- The innermost shaft in a robot's wrist. It takes the last axis's drive from a coupling to a bevel gear.
- It runs inside a hollow shaft that turns at another speed. Datum: that shaft's rear end. It is 111 mm long, with a 25 mm bore.
- Two needle bearings for a 20 mm shaft sit in it, at 0 to 16 and 95 to 111 mm. They have no inner rings, so the needles roll on this part.
- Thrust bearings, 4 mm thick, lie against both ends of the hollow shaft.
- Coupling: its front face is at -4. It may grip this part back to -28; another shaft ends at -30.
- Bevel gear: hub from 115 to 142.
- Coupling and gear have 19.97 mm bores with 6 mm keyways.
- Peak torque 70 N m, at about 1,500 rpm, in grease. 300 robots a year, one in each.

Needles rolling straight on the shaft need a hard surface, and shock from the robot's stops needs a tough core. Case-hardened 16MnCr5 gives both. The part is sawn from 21 mm bar to 169 mm, turned to 20.3 mm on both sides of the middle, keyseated, hardened, and ground where something sits or rolls. Turned first, the raceways lose only about 0.15 mm of their hard case to the grinding wheel, and not 0.5 mm.

Raceways are ground to 19.99 mm and the hub seats to 20.01. The needle bearings then pass freely, while coupling and gear press on 0.04 mm tight. The middle 66 mm stays at 21 mm, unground, and clears the 25 mm bore by 2 mm all round.

Each end has a 1 mm chamfer, turned before hardening. It narrows the end face to 18 mm, which enters the 19.97 mm bores easily. A square end would meet them 0.04 mm over size, and its edge would scrape the needles and the tight bores on the way on.

It is solid, since nothing passes through. Counting only the 16.5 mm core under a keyway, 70,000 / 882 = 79 MPa. Each key is 18 mm long and fits within its hub. The front end stops 1 mm inside the gear's, so it can't stand proud.

CAD program (CadQuery, mm):

```python
"""J6 stub, along X. The brief's datum, the hollow shaft's rear end, is at x = 1124."""

import cadquery as cq

FOREARM_L = 1285
TIGHT = 0.01
KEY_6 = (6, 6, 3.5)
KEY_L = 18
RACE_FIT = 0.01
END_CHAMFER = 1  # leads the needle bearings and the tight hubs on; turned before hardening
NOSE_X = 922

D = 20
X0, X1 = NOSE_X + 174, FOREARM_L - 20
JOURNALS = (NOSE_X + 225, FOREARM_L - 72)
KEYS = (NOSE_X + 186, FOREARM_L - 34)
RACES = (NOSE_X + 198, FOREARM_L - 46)

# Diameter, start and end of the hub seats and needle raceways, 1 mm over size between the ground ends.
STEPS = (
    (D + TIGHT, X0, RACES[0]),
    (D - RACE_FIT, RACES[0], JOURNALS[0]),
    (D + 1, *JOURNALS),
    (D - RACE_FIT, JOURNALS[1], RACES[1]),
    (D + TIGHT, RACES[1], X1),
)

part = cq.Workplane("YZ")
for d, x0, x1 in STEPS:
    part = part.union(cq.Workplane("YZ", origin=(x0, 0, 0)).circle(d / 2).extrude(x1 - x0))

keyseats = (
    cq.Workplane("XY", origin=(0, 0, D / 2))
    .pushPoints([(x, 0) for x in KEYS])
    .slot2D(KEY_L, KEY_6[0])
    .extrude(-KEY_6[2])
)
part = part.cut(keyseats)

result = part.faces("<X or >X").edges().chamfer(END_CHAMFER)
```
